- Floor of a bay in a motor control cabinet. In three bays of four it carries a slide-out starter of about 13 kg on two guide channels, webs at x ±205.5, y 47 to 267.
- Datum: bay's middle (x), doors' face (y), shelf's top (z).
- Side walls 431 mm apart, with M5 threads at y 95 and 275, z -13. A plate stands behind at y 300.
- The starter's lock turns a cam, 16 x 4 mm, down into the shelf at x 140, y 72.5 to 76.5; in test, 35 mm further forward. It holds a 200 N pull. Its front is bevelled to a face 3.9 mm wide with a round end, which meets the shelf's edge on about 7 mm2.
- From the starter below, a 15 x 3 bolt rises at x -107.5, y 26 to 29, to z -3. In three bays its keeper, a 3 mm steel angle 170 mm wide about the same x, is welded to the front lip from z -20 to -5.5; it stops that starter from being drawn out while switched on. In one of the three, bolt and keeper stand 5 mm lower.
- A door link, z -4.2 to -2.2, crosses the front edge between x -90 and -45 to a post under the shelf at x -47.5, y 50.
- In one bay the link lies above, on an M5 post at x -72.5, y 50, and pulls with 730 N.
- 1,600 a year.

One shelf serves all four bays, so it has the openings for every lock and link. It is 2 mm steel, laser cut and folded. The sheet is bare because guides are welded on; the whole is zinc plated afterwards.

- Lips 20 mm deep at the front and sides stiffen it and take the wall screws. It is 430.2 mm wide, so it slides in with 0.4 mm a side and the screws draw the lips out to the walls.
- Two slots, 38 x 4.6 mm and 35 mm apart, take the lock's cam at home and in test. Their length lets the cam swing in. A 200 N pull bears on the edge through the cam's narrow front face, with 200 / 7 = 29 MPa, which is still little for steel.
- An 18 mm notch in the front lip clears the rising bolt.
- Beside it the top 5.5 mm of the front edge is cut away for the door link. The keeper is welded to the 14.5 mm of lip left below, and ties the strip that the notch and this cut leave held at one end only. In the bay without a keeper the strip stays so, but nothing bears on it there.
- The upper post sits in a 6.4 mm clinch hole: 730 / (6.4 x 2) = 57 MPa.

CAD program (build123d, mm):

```python
"""Shelf."""

from build123d import *

PLATE_T = 2  # doors, walls, shelves and mounting plates
FRAME_T = 2.5
CLEAR = {3: 3.4, 4: 4.5, 5: 5.5, 6: 6.6, 8: 9, 10: 11, 12: 13.5}  # clearance holes, ISO 273
FOLD_PLAY = 0.4  # at each side of a shelf or mounting plate; its screws spring the flanges out
FRAME_X = 295  # sheets and screw heads stay within the width
FRAME_FRONT = 25
POST_W = 30
INNER_X = FRAME_X - POST_W
MULLION_X = 200  # its web
CAM_GRIP = FRAME_FRONT + FRAME_T
CAM_L = 30
CAM_W = 16
CAM_T = 4
STAY_POST = Vector(-120, 50)
UNIT_STAY_POST = Vector(-95, 50)
CLINCH_D = 6.4
HANDLE_X = -155
BUS_PLATE_Y = 300
BAY_LEFT = -INNER_X + PLATE_T
BAY_RIGHT = MULLION_X - POST_W - PLATE_T
BAY_X = (BAY_LEFT + BAY_RIGHT) / 2
SHELF_LIP = 20
SHELF_FRONT = 29
SHELF_SCREW_DROP = 13
SHELF_SCREW_YS = (95, 275)
UNIT_FRONT = 45
UNIT_TEST = 35
LOCK_X = 140
BREAKER_X = HANDLE_X - BAY_X
BOLT_W = 15
KEEPER_H = 14.5
KEEPER_WINDOW_W = BOLT_W + 3
CUT = Mode.SUBTRACT


def block(xs, ys, zs, mode=Mode.ADD):
    """A box between the limits."""
    with Locations((sum(xs) / 2, sum(ys) / 2, sum(zs) / 2)):
        Box(abs(xs[1] - xs[0]), abs(ys[1] - ys[0]), abs(zs[1] - zs[0]), mode=mode)


def holes(d, points, axis="z", reach=4):
    """Holes along an axis, which reach so far to each side of their points."""
    with Locations(*points):
        Cylinder(d / 2, 2 * reach, rotation={"x": (0, 90, 0), "y": (90, 0, 0), "z": (0, 0, 0)}[axis], mode=CUT)


def prism(sketch, z0, z1, mode=Mode.ADD, draft=0):
    """A sketch extruded from z0 to z1; with draft it narrows on the way."""
    extrude(Pos(0, 0, z0) * sketch, amount=z1 - z0, taper=draft, mode=mode)


def oblong(w, h, r=0, at=((0, 0),)):
    with BuildSketch() as outline:
        with Locations(*at):
            RectangleRounded(w, h, r) if r else Rectangle(w, h)
    return outline.sketch


def folded(line, t, r=None):
    """The section of a strip t thick, folded along its middle line with inside radius r (one thickness if left out)."""
    r, points = r or t, [Vector(*p) for p in line]
    ways = [(b - a).normalized() for a, b in zip(points, points[1:])]
    normals = [Vector(-w.Y, w.X) for w in ways]
    mitres = [normals[0], *((a + b) / (1 + a.dot(b)) for a, b in zip(normals, normals[1:])), normals[-1]]
    left, right = ([p + m * side * t / 2 for p, m in zip(points, mitres)] for side in (1, -1))
    with BuildSketch() as section:
        Polygon(*right, *left[::-1], align=None)
        for k in range(1, len(points) - 1):
            inner, outer = (left, right) if ways[k - 1].cross(ways[k]).Z > 0 else (right, left)
            fillet(section.vertices().sort_by_distance(inner[k])[0], r)
            fillet(section.vertices().sort_by_distance(outer[k])[0], r + t)
    return section.sketch


def pan(w, h, t, flanges, plane=Plane.XY, radii=None):
    """A sheet w x h over its folds, its face on the plane and its metal behind it.
    flanges: outside heights at +x, +y, -x and -y, folded back (negative: forward). radii: inside each fold (t if left out)."""
    sides, radii = [(w / 2, h / 2), (h / 2, w / 2)] * 2, radii or [t] * 4
    flat = [half - (r + t) * bool(f) for (half, _), f, r in zip(sides, flanges, radii)]
    extrude(plane * oblong(flat[0] + flat[2], flat[1] + flat[3], at=[((flat[0] - flat[2]) / 2, (flat[1] - flat[3]) / 2)]), amount=-t)
    for k, ((half, across), height, r) in enumerate(zip(sides, flanges, radii)):
        if not height:
            continue
        turned = plane.location * Rot(0, 0, 90 * k)
        tip = -height if height > 0 else -height - t
        section = folded([(half - r - 2 * t, -t / 2), (half - t / 2, -t / 2), (half - t / 2, tip)], t, r)
        extrude(turned * (Plane.XZ.offset(-flat[(k + 1) % 4]) * section), amount=flat[(k + 1) % 4] + flat[k - 1])
        if height > 0:  # the leg runs on past the corner relief, to 0.3 from its neighbour
            ends = [across - t - 0.3 if flanges[j] > 0 else flat[j] for j in ((k + 1) % 4, k - 1)]
            leg, relief = oblong(t, sum(ends), at=[(half - t / 2, (ends[0] - ends[1]) / 2)]), max(radii) + t
            extrude(turned * Pos(0, 0, -relief) * leg, amount=relief - height)


def shelf_pan(back, rear_flange, screw_ys):
    pan(BAY_RIGHT - BAY_LEFT - 2 * FOLD_PLAY, back - SHELF_FRONT, PLATE_T, (SHELF_LIP, rear_flange, SHELF_LIP, SHELF_LIP), Plane((0, (SHELF_FRONT + back) / 2, 0)))
    holes(CLEAR[5], [(x - BAY_X, y, -SHELF_SCREW_DROP) for x in (BAY_LEFT, BAY_RIGHT) for y in screw_ys], "x")
    holes(CLINCH_D, [STAY_POST - (BAY_X, 0)])


def lock_slot(y):
    block((LOCK_X - CAM_W / 2 - 2, LOCK_X + CAM_L - 2), (y - 0.3, y + CAM_T + 0.3), (-4, 4), CUT)


with BuildPart() as shelf:
    shelf_pan(BUS_PLATE_Y - 1, 0, SHELF_SCREW_YS)
    lock_slot(UNIT_FRONT + CAM_GRIP)  # connected
    lock_slot(UNIT_FRONT + CAM_GRIP - UNIT_TEST)  # test
    prism(oblong(KEEPER_WINDOW_W, 10, at=[(BREAKER_X, SHELF_FRONT)]), -SHELF_LIP, 0, CUT)  # for the racking bolt below
    block((BREAKER_X, UNIT_STAY_POST.X - BAY_X + 4), (0, SHELF_FRONT + 5), (KEEPER_H - SHELF_LIP, 0), CUT)  # for a unit's stay
    holes(5, [UNIT_STAY_POST - (BAY_X, 0)])

result = shelf.part
```
